- Passes a cable's pull from a shackle to a piston inside an oil-filled cylinder.
- Datum: the centre of the shackle pin's hole; the pin is 29 mm thick.
- Gland cap: from 58 to 100 mm, with U-cup and guide ring for a 28 f7 rod. The U-cup's free lip is 27 mm across. The rod moves 6 mm out and 1 mm in, and turns.
- Piston socket: mouth 28 mm across from 106 mm; M26 x 1.5 from 111 to 137.9 mm; pilot bore 22 mm across from 141 to its floor at 145 mm. A 6 mm cross pin at 125.5 mm.
- It goes through the gland cap from outside, before the piston is fitted.
- Load: 100 kN, proof 150 kN, no break at 300 kN; oil at 28.9 MPa fills the socket.
- Weather outside. Yearly need: 600.

Eye and rod are one piece, which saves a second joint under full pull. It is turned from pre-hardened 42CrMo4 bar, the eye's flats and 32 mm hole are milled, and the rod is ground to 27.93 mm. Twenty microns of hard chrome bring it to 27.97 mm, inside 28 f7.

The stud must pass the seal without cutting it. An M26 thread is smaller than the 27 mm lip, and a 5 mm cone leads up from the relief to the rod.

The thread carries the pull plus the oil's pressure on the rod's section: 100 + 28.9 × 0.616 = 118 kN. Over the 23.9 mm relief that makes 263 MPa, and a break near 340 kN. The relief's corners are R2.

A 21.97 mm tip centres the piston and seats on the socket's floor. The eye's cone starts 51.5 mm from the hole's centre, so 6.5 mm of rod shows at rest and the eye never hits the gland.

The part in FreeCAD (millimetres):

```python
"""Rod eye."""

import FreeCAD as App
import Part
from FreeCAD import Vector
from math import asin, atan2, cos, hypot, pi, sin, sqrt

FLOAT = 1  # the piston floats this far off the blind cap, so that warm oil can swell without a reading
STUD_THREAD = (26, 1.5)
EDGE = 0.5  # broken edges
STUD_L, STUD_FLANK, STUD_R = 28, 2, 2  # the thread, which engages for one diameter, and its relief's flank and corners
ROD_RELIEF = 4
PIN_D = 6
BARREL_L = 104
BAND_D = 98
CAP_T = 19
SEAT = BARREL_L / 2 - CAP_T
PAD_H = 1
PILOT_D, PILOT_L, PILOT_PLAY = 22, 5, 0.03  # the rod's tip centres the piston and seats on the floor of its hole
TIP_AT = 6
PISTON_PIN_AT = 25.5
PISTON_X = -SEAT + PAD_H + FLOAT
BALL_D, EYE_T, EYE_HOLE, EYE_CHAMFER = 66, 26, 32, 2.5  # the hole takes the 29 mm pin of a 12.5 t alloy shackle
RUN_OUT_R, RIM_BREAK, RIM_FADE = 5, 0.7, 3
ROD_CONE, ROD_FLAT, ROD_EYE_X = 51.5, 47.5, 120
ROD_GROUND = 27.93  # 20 microns of hard chrome bring it to 28 f7
ROD_LEAD = 5  # the cone from the relief up to the rod, which leads it into its seal
ROD_TIP = ROD_EYE_X - PISTON_X - TIP_AT
ROD_PIN = ROD_EYE_X - PISTON_X - PISTON_PIN_AT

ORIGIN, Y, Z = Vector(0, 0, 0), Vector(0, 1, 0), Vector(0, 0, 1)


def root(thread):
    """Diameter of the relief behind an outside thread, and of its chamfer."""
    return thread[0] - 1.4 * thread[1]


def stud(start, relief, *beyond):
    """An eye's thread from z = start upward, its rounded relief, and what lies beyond, as (diameter, height above the relief)."""
    r, core, top = STUD_THREAD[0] / 2, root(STUD_THREAD) / 2, STUD_L + relief
    outline = [(0, 0), (core, 0), (r, r - core), (r, STUD_L), (core, STUD_L + STUD_FLANK), (core, top),
               *[(d / 2, top + z) for d, z in beyond], (0, top + beyond[-1][1]), (0, 0)]
    wire = Part.makePolygon([Vector(x, 0, start + z) for x, z in outline])
    body = Part.Face(wire).revolve(ORIGIN, Z, 360)
    corners = [
        e for e in body.Edges
        if e.BoundBox.ZLength < 0.01 and start + STUD_L + 0.01 < e.BoundBox.ZMin < start + top + 0.01
    ]
    return body.makeFillet(STUD_R, corners)


def pin_hole(z):
    """Along x. It is drilled through an eye and its mate together, once the two are screwed home."""
    return Part.makeCylinder(PIN_D / 2, BAND_D, Vector(-BAND_D / 2, 0, z), Vector(1, 0, 0))


def tangent(r, x, z):
    """Where a line from (x, z), below a circle of radius r about the origin, touches it on the +x side."""
    angle = atan2(z, x) + pi / 2 - asin(r / hypot(x, z))
    return r * cos(angle), r * sin(angle)


def rim_line(neck_d, cone, flat):
    """The broken edge round a flat: its radius, where it leaves that circle, and where it fades out."""
    x, z = tangent(BALL_D / 2, neck_d / 2, -cone)
    fade = RUN_OUT_R + RIM_FADE - flat
    cone_r = x + (neck_d / 2 - x) * (fade - z) / (-cone - z)
    end = (sqrt(cone_r**2 - (EYE_T / 2) ** 2), fade)
    r = sqrt(BALL_D**2 - EYE_T**2) / 2 - RIM_BREAK
    return r, tangent(r, *end), end


def eye_head(neck_d, cone, flat):
    """The eye's head: the hole lies along y, the cone points to -z."""
    x, z = tangent(BALL_D / 2, neck_d / 2, -cone)
    r, (x0, z0), (x1, z1) = rim_line(neck_d, cone, flat)
    bottom, neck = Vector(0, 0, -cone), Vector(neck_d / 2, 0, -cone)
    touch, top = Vector(x, 0, z), Vector(0, 0, BALL_D / 2)
    outline = Part.Wire([
        Part.LineSegment(bottom, neck).toShape(),
        Part.LineSegment(neck, touch).toShape(),
        Part.Arc(touch, Vector(BALL_D / 2, 0, 0), top).toShape(),
        Part.LineSegment(top, bottom).toShape(),
    ])
    head = Part.Face(outline).revolve(ORIGIN, Z, 360)

    # the flats, which run out in a radius
    side = Part.makeBox(2 * BALL_D, BALL_D, 2 * BALL_D, Vector(-BALL_D, EYE_T / 2, -flat))
    side = side.makeFillet(RUN_OUT_R, [e for e in side.Edges if e.BoundBox.XLength > BALL_D])
    head = head.cut(side).cut(side.mirror(ORIGIN, Y))

    head = head.cut(Part.makeCylinder(EYE_HOLE / 2, 2 * BALL_D, Vector(0, -BALL_D, 0), Y))
    countersink = Part.makeCone(
        EYE_HOLE / 2 - EYE_CHAMFER,
        EYE_HOLE / 2 + 2 * EYE_CHAMFER,
        3 * EYE_CHAMFER,
        Vector(0, EYE_T / 2 - 2 * EYE_CHAMFER, 0),
        Y,
    )
    head = head.cut(countersink).cut(countersink.mirror(ORIGIN, Y))

    # the broken edges
    y = -EYE_T / 2
    start, end = Vector(x1, y, z1), Vector(-x1, y, z1)
    right, left = Vector(x0, y, z0), Vector(-x0, y, z0)
    rim = Part.Wire([
        Part.LineSegment(start, right).toShape(),
        Part.Arc(right, Vector(0, y, r), left).toShape(),
        Part.LineSegment(left, end).toShape(),
    ])
    outward = Vector(z0 - z1, 0, x1 - x0)
    outward.normalize()
    corners = [(-0.2, -0.2), (3, 3), (-0.2, 3), (-0.2, -0.2)]
    profile = Part.makePolygon([start + Y * a + outward * b for a, b in corners])
    edge = rim.makePipeShell([profile], True, False, 1)
    return head.cut(edge).cut(edge.mirror(ORIGIN, Y))


start = PILOT_L - ROD_TIP
pilot = Part.makeCylinder((PILOT_D - PILOT_PLAY) / 2, PILOT_L, Vector(0, 0, -ROD_TIP))
pilot = pilot.makeChamfer(EDGE, [e for e in pilot.Edges if e.BoundBox.ZMax < -ROD_TIP + EDGE])
rod = stud(start, ROD_RELIEF, (ROD_GROUND, ROD_LEAD), (ROD_GROUND, -ROD_CONE - start - STUD_L - ROD_RELIEF))
eye = pilot.fuse(rod).fuse(eye_head(ROD_GROUND, ROD_CONE, ROD_FLAT)).removeSplitter()
eye = eye.cut(pin_hole(-ROD_PIN))

result = eye
Part.show(result)
```
